Two of these, facing each other, hold a paper cup in a coffee robot's gripper. One design serves both sides.

Datum: the gripper's centre line at the jaws' end face, z forward, y the way this jaw opens. The jaw's face is 34 mm (x) by 16 mm, from y = 5.5 to 21.5, with M3 threads at x = ±11.5, y = 13.5, 8 mm deep. The cup stands along x, its axis at z = 61. Just under its rim it measures 80 mm, and should fit when the jaws are as given. From there each jaw can close 5 mm for smaller cups, and open 13.5 mm to let the cup go forward.

The cup must not slip out forward when the arm swings. Grip is 50 N at most. Milk, steam, daily wiping and contact with cups: the surface must be food-safe. 3,000 a year.

The finger should hold the cup by its shape, not by squeezing paper. So it is an arc of 40 mm radius, 6 mm thick, that reaches past the cup's middle to z = 90. The two tips leave a 61 mm mouth for an 80 mm cup; opened by 13.5 mm a side it becomes 88 mm, and the cup passes.

Food-grade acetal is smooth, takes up little water and wipes clean. At 3,000 a year I mill it, which needs no mould.

The blade is 13 mm high. With 50 N at the cup's middle, about 37 mm beyond the root of the arc, the stress is 50 × 37 / (13 × 6² / 6) = 24 MPa, which acetal bears. A 5.5 mm fillet on the outside eases that corner.

The root covers the whole jaw face, 34 x 16 mm and 13 mm thick. Its two holes lie above and below the blade, so the screw heads are free for a key, and M3 x 20 screws get 7 mm of thread.

The model, in CadQuery:

```python
"""Finger."""

import math

import cadquery as cq

JAW_W = 16
JAW_H = 34
JAW_SCREWS = 23
JAW_GAP = 11
FINGER_ROOT, FINGER_H, FINGER_T, FINGER_REACH, FINGER_BLEND, FINGER_MOUTH = 13, 13, 6, 90, 5.5, 61
CUP_R = 40
CUP_CENTRE = 61
JAW_SCREW_D = 3.4


def leg(r, a):
    """The other leg of a right triangle with hypotenuse r."""
    return math.sqrt(r**2 - a**2)


def finger_plan():
    """The finger from above: x across the gripper, y forward from the jaw."""
    inside, outside = JAW_GAP / 2, JAW_GAP / 2 + JAW_W
    outer_r = CUP_R + FINGER_T
    return (
        cq.Workplane("YZ")
        .moveTo(inside, 0)
        .lineTo(outside, 0)
        .lineTo(outside, CUP_CENTRE - leg(outer_r, outside))
        .threePointArc((outer_r, CUP_CENTRE), (leg(outer_r, FINGER_REACH - CUP_CENTRE), FINGER_REACH))
        .lineTo(FINGER_MOUTH / 2, FINGER_REACH)
        .lineTo(FINGER_MOUTH / 2, CUP_CENTRE + leg(CUP_R, FINGER_MOUTH / 2))
        .threePointArc((CUP_R, CUP_CENTRE), (inside, CUP_CENTRE - leg(CUP_R, inside)))
        .close()
    )


blend_corner = (0, JAW_GAP / 2 + JAW_W, CUP_CENTRE - leg(CUP_R + FINGER_T, JAW_GAP / 2 + JAW_W))

finger = (
    finger_plan()
    .extrude(FINGER_H / 2, both=True)
    .edges(cq.selectors.NearestToPointSelector(blend_corner))
    .fillet(FINGER_BLEND)
)

# root with the jaw screws
root = (
    cq.Workplane("XY", origin=(0, (JAW_GAP + JAW_W) / 2, 0))
    .rect(JAW_H, JAW_W)
    .pushPoints([(side * JAW_SCREWS / 2, 0) for side in (1, -1)])
    .circle(JAW_SCREW_D / 2)
    .extrude(FINGER_ROOT)
)

result = finger.union(root)
```
